- A layer of the two toothed iron cores in a stepper motor's rotor; each core is 7 mm long.
- Each core has 13 of these sheets and, next to the magnet, one end sheet. That one is pierced through where the others have pits and pegs, so the core ends flat.
- Sizes are from the shaft axis.
- Stator: a stack of 0.5 mm stampings with a 19 mm bore, teeth at 7.2° and 0.7 mm grooves. The radial air gap is 0.075 mm.
- Shaft: seat 5.06 mm for a press fit 0.005 to 0.015 tight. On the way there the core passes a 5.005 mm journal.
- Magnet: a ring 18 mm outside, 6.6 inside, bonded between the cores.
- The cores are made alike and pressed on from opposite ends, face to face. Their teeth must end up half a pitch, 3.6°, apart.
- Sheets must stay together as a core while it is handled and pressed.
- Torque: 0.137 N m, shared by both cores.
- Quantity: 1.3 million a year.

The rotor fits inside the stator's 19 mm bore, so this sheet is blanked from the disc that falls out there, in the same progressive die and the same 0.5 mm M400-50A.

Fifty teeth at 7.2° match the stator's. Round-bottomed grooves 0.7 wide and 0.45 deep leave teeth about 0.48 mm wide at the rim. The outside is 18.85 mm, which gives the 0.075 mm gap. It is ground to that size with the cores on their shaft, so pressing adds no run-out. The 5.05 mm bore clears the journal and is honed as a core.

Two 1.2 mm index holes, 7.2 mm from the axis, take dowels in the press jig. The teeth are set a quarter pitch, 1.8°, off these holes. When one core is turned over and the holes are lined up, the two quarters add up to the 3.6° needed, so one sheet serves both cores.

Five half-sheared pegs on a 6.5 mm radius lock each sheet into the next.

The part in FreeCAD (millimetres):

```python
"""Rotor sheet."""

import math
import FreeCAD as App
import Part
from FreeCAD import Vector

SHEET = 0.5
BORE = 19  # H6
ROTOR_TEETH = 50
TOOTH_ANGLE = 360 / ROTOR_TEETH  # on rotor and poles alike
GROOVE_W, GROOVE_DEPTH = 0.7, 0.45  # between the teeth of stator and rotor: narrow, short teeth, for the torque
PEG_D, PIT_D, PEG_H = 1.2, 1.18, 0.25  # half-sheared interlocks, pressed into each other
CORE_BORE = 5.05
AIR_GAP = 0.075  # the tolerances of bore and rotor only widen it
ROTOR_D = BORE - 2 * AIR_GAP  # h6, ground on the shaft
ROTOR_PEGS, ROTOR_PEG_R = 5, 6.5
INDEX_D, INDEX_R = 1.2, 7.2  # two holes through each core, for the press jig's dowels
INDEX_OFFSET = TOOTH_ANGLE / 4  # of the teeth from those holes: two cores face to face, holes in line, are half a tooth apart


def polar(r, angle):
    return r * math.cos(math.radians(angle)), r * math.sin(math.radians(angle))


def groove(r):
    """A round-bottomed groove on +x, in a bore or a rim of radius r."""
    w = GROOVE_W / 2
    bottom, end = r - GROOVE_DEPTH, r + GROOVE_DEPTH
    arc = Part.Arc(Vector(bottom + w, w, 0), Vector(bottom, 0, 0), Vector(bottom + w, -w, 0))
    sides = Part.makePolygon([
        Vector(bottom + w, -w, 0),
        Vector(end, -w, 0),
        Vector(end, w, 0),
        Vector(bottom + w, w, 0),
    ])
    return Part.Face(Part.Wire([arc.toShape()] + sides.Edges)).extrude(Vector(0, 0, SHEET))


def rotor_pegs():
    return [polar(ROTOR_PEG_R, 360 * k / ROTOR_PEGS) for k in range(ROTOR_PEGS)]


def index_holes():
    return [(0, -INDEX_R), (0, INDEX_R)]


def rotor_grooves():
    return [INDEX_OFFSET + TOOTH_ANGLE * k for k in range(ROTOR_TEETH)]


def rotor_blank():
    blank = Part.makeCylinder(ROTOR_D / 2, SHEET)
    cuts = [Part.makeCylinder(CORE_BORE / 2, SHEET)]
    slot = groove(ROTOR_D / 2)
    cuts += [slot.rotated(Vector(0, 0, 0), Vector(0, 0, 1), angle) for angle in rotor_grooves()]
    cuts += [Part.makeCylinder(INDEX_D / 2, SHEET, Vector(x, y, 0)) for x, y in index_holes()]
    return blank.cut(cuts)


pegs = rotor_pegs()
last = False

sheet = rotor_blank()
sheet = sheet.cut([Part.makeCylinder(PIT_D / 2, SHEET if last else PEG_H, Vector(x, y, 0)) for x, y in pegs])
if not last:
    sheet = sheet.fuse([Part.makeCylinder(PEG_D / 2, PEG_H, Vector(x, y, SHEET)) for x, y in pegs])
    sheet = sheet.removeSplitter()

result = sheet
Part.show(result)
```
